This part joins a robot's forearm roll drive to the two cheeks of its wrist fork. From the centre of the drive's output face, z points to the hand and y lies along the wrist axis, which is at z = 42 mm; a barrel 53 mm across turns on that axis. The output has an 8 mm pilot bore, and six M2.5 threads and three 2 mm pins on a 14.5 mm circle. The cheeks, 34 mm wide, stand at y = ±29, each with M3 screws at x = ±11, z = 6; the one at y = −29 also has 3 mm pins at x = ±14, z = 10. Either drive can twist with 10.8 N m for a moment. A 4.8 mm cable bundle arrives on the +x side, needs a clamp there, and leaves by a 13 mm hole in the other cheek at x = 0, z = 12. Dry room, 200 a year.

The barrel comes down to z = 42 − 26.5 = 15.5, so a block 13 mm thick leaves 2.5 mm for it to turn. Milling from 6061-T6 suits a block with work on five sides.

The pins carry the torque. On the output each takes 10.8 / (3 × 0.00725) = 497 N; with 3 mm of the pin in the hub that is 83 MPa. The cheek's two pins, 28 mm apart, take 10.8 / 0.028 = 386 N each.

A 21 mm counterbore leaves a 5.5 mm floor under the M2.5 heads, and a 7.97 mm spigot centres the hub on the drive. The ends narrow to the cheeks' 34 mm, while the middle is 48 mm wide and gives the cable clamp a flat face with two M2.5 threads.

A groove 5 mm deep leads the bundle from that face round to the open cheek. Its inner corner is cut diagonally, so the wires turn gently.

CAD program (build123d, mm):

```python
"""Fork hub. On the roll drive's flange (z = 0); y is the wrist's axis, x its front."""

import math
from types import SimpleNamespace
from build123d import *

CHEEK_T = 5.5
KEY_PIN_L = 16
HUB_FROM = 29
HUB_TO = 42
FORK_SCREWS = [(36, -11), (36, 11)]
FORK_PINS = [(32, -14), (32, 14)]  # spring pins take the wrist bend's torque into the hub
CLIP_SCREWS = 10
CLAMP_GAP = 0.2  # cap and flange stop short of the reducer, so that their screws squeeze the rings of the crossed roller bearing


def drive_size(**s):
    """One size of joint drive. Its stations are depths below the output face."""
    s = SimpleNamespace(**s)
    s.race_end = 10
    s.gear_face = s.race_end + 1
    s.cap_end = s.gear_face - CLAMP_GAP
    s.gear_end = s.race_end + s.gear
    s.stack_from = s.gear_end + 4.5
    s.wall = s.stack_from + s.stack + 4.5
    s.pockets = s.wall - 1.5
    s.board = s.wall + 5.5
    s.vent = s.board - 1.5
    s.end = s.board + 7.5
    s.half = (s.end + s.cover + 0.5) / 2
    s.recess = s.stator + 0.5
    circle = lambda d, angles: [(d / 2 * math.cos(math.radians(a)), d / 2 * math.sin(math.radians(a))) for a in angles]
    s.ties, s.outs, s.dowels = circle(s.tie, (30, 150, 210, 330, 90, 270)), circle(s.out, range(0, 360, 60)), circle(s.out, (30, 150, 270))
    s.ring_pins, s.cone_ties, s.cone_key = circle(s.tie, (60, 180, 300, 0, 120, 240)), circle(s.tie, range(60, 360, 60)), circle(s.tie, (255,))
    return s


SMALL = drive_size(name="Wrist", od=53, bore=20, race=36, gear=14, ratio=50, efficiency=0.9, stator=40, stack=8, gap=25.5, hub=17, torque=0.1, amps=1.4, overload=2.4, tie=46, tie_l=25, rear=4, out=14.5, out_d=2.5, dowel=2, pilot=8, cover=3.5, foot=34, foot_t=7, foot_w=36, foot_screws=12, key_pin=3, foot_pins=6.5, ports=(0,), vents=(-80, -45, 45, 80))
DOWEL_PROUD = 3
X, Y, Z = Vector(1, 0, 0), Vector(0, 1, 0), Vector(0, 0, 1)
CUT = Mode.SUBTRACT
PITCH = {1.6: 0.35, 2: 0.4, 2.5: 0.45, 3: 0.5, 4: 0.7, 5: 0.8}
CLEAR = {1.6: 1.8, 2: 2.2, 2.5: 2.7, 3: 3.2, 4: 4.3, 5: 5.5}


def outline(corners):
    """A face through the corners (u, v) or (u, v, radius)."""
    runs = []
    for before, here, after in zip([corners[-1], *corners], corners, [*corners[1:], corners[0]]):
        p = Vector(*here[:2])
        if len(here) < 3 or not here[2]:
            runs.append([p])
            continue
        a, b = (Vector(*before[:2]) - p).normalized(), (Vector(*after[:2]) - p).normalized()
        half = math.acos(a.dot(b)) / 2
        runs.append([p + a * (here[2] / math.tan(half)), p + (a + b).normalized() * (here[2] / math.sin(half) - here[2]), p + b * (here[2] / math.tan(half))])
    return joined(runs)


def joined(runs):
    edges = []
    for run, following in zip(runs, [*runs[1:], runs[0]]):
        if len(run) == 3:
            edges.append(Edge.make_three_point_arc(*run))
        if (run[-1] - following[0]).length > 1e-6:
            edges.append(Edge.make_line(run[-1], following[0]))
    return Face(Wire(edges))


def on(axis, face, at):
    """The sketch on the plane across that axis: (y, z) across X, (x, z) across Y, (x, y) across Z."""
    return Pos(axis * at) * ((Plane.YZ if axis.X else Plane.XZ if axis.Y else Plane.XY) * face)


def slab(axis, faces, start, end, mode=Mode.ADD):
    """Extrudes one sketch or several along the axis, from start to end."""
    extrude([on(axis, face, start) for face in (faces if isinstance(faces, list) else [faces])], amount=end - start, dir=axis, mode=mode)


def turned(profile, mode=Mode.ADD, at=(0, 0)):
    """Revolves the corners (diameter, z) or (diameter, z, chamfer) about Z."""
    points = []
    for before, here, after in zip([profile[-1], *profile], profile, [*profile[1:], profile[0]]):
        p = Vector(here[0] / 2, 0, here[1])
        points += [p + (Vector(q[0] / 2, 0, q[1]) - p).normalized() * here[2] for q in (before, after)] if len(here) > 2 else [p]
    revolve(Face(Wire.make_polygon([p + Vector(*at) for p in points])), Axis(Vector(*at), Z), mode=mode)


def spots(way, points, face):
    """Planes at the points (u, v) of the face across that way, each looking along it."""
    place = (lambda u, v: (face, u, v)) if way.X else (lambda u, v: (u, face, v)) if way.Y else (lambda u, v: (u, v, face))
    return [Plane(place(*p), z_dir=way) for p in points]


def drilled(way, points, face, d, depth, mode=CUT):
    with Locations(*spots(way, points, face)):
        Cylinder(d / 2, depth, align=(Align.CENTER, Align.CENTER, Align.MIN), mode=mode)


def tapped(way, points, face, d, depth):
    """A blind thread, with its core hole three pitches deeper."""
    drilled(way, points, face, d, depth)
    drilled(way, points, face, d - PITCH[d], depth + 3 * PITCH[d])


def dowel_seats(s, face=0, through=None):
    """Three coiled spring pins take the torque from the reducer through the flange into the link; they give where the holes stray."""
    drilled(Z, s.dowels, face, s.dowel, through or DOWEL_PROUD + 0.5)


s, thick = SMALL, HUB_TO - HUB_FROM
screws = [(u, HUB_TO - x) for x, u in FORK_SCREWS]
with BuildPart() as hub:
    slab(Z, outline([(-17, -s.half), (17, -s.half), (24, -20, 4), (24, 20, 4), (17, s.half), (-17, s.half), (-24, 20, 4), (-24, -20, 4)]), 0, thick)
    turned([(0, 0), (s.pilot - 0.03, 0), (s.pilot - 0.03, -2, 0.3), (0, -2)])
    drilled(-Z, [(0, 0)], thick, 21, thick - CHEEK_T)
    drilled(Z, s.outs, 0, CLEAR[s.out_d], thick)
    dowel_seats(s, through=CHEEK_T)
    tapped(Y, screws, -s.half, 3, 7.5)
    tapped(-Y, screws, s.half, 3, 8.5)
    drilled(Y, [(u, HUB_TO - x) for x, u in FORK_PINS], -s.half, s.key_pin, KEY_PIN_L - DOWEL_PROUD)
    slab(Z, outline([(-4, 32), (4, 32), (4, 19, 4), (19, 4, 4), (28, 4), (28, -4), (-4, -4, 4)]), thick - 5, thick, CUT)  # way of the bus
    tapped(-X, [(-CLIP_SCREWS, 4.5), (CLIP_SCREWS, 4.5)], 24, 2.5, 6)

result = hub.part
```
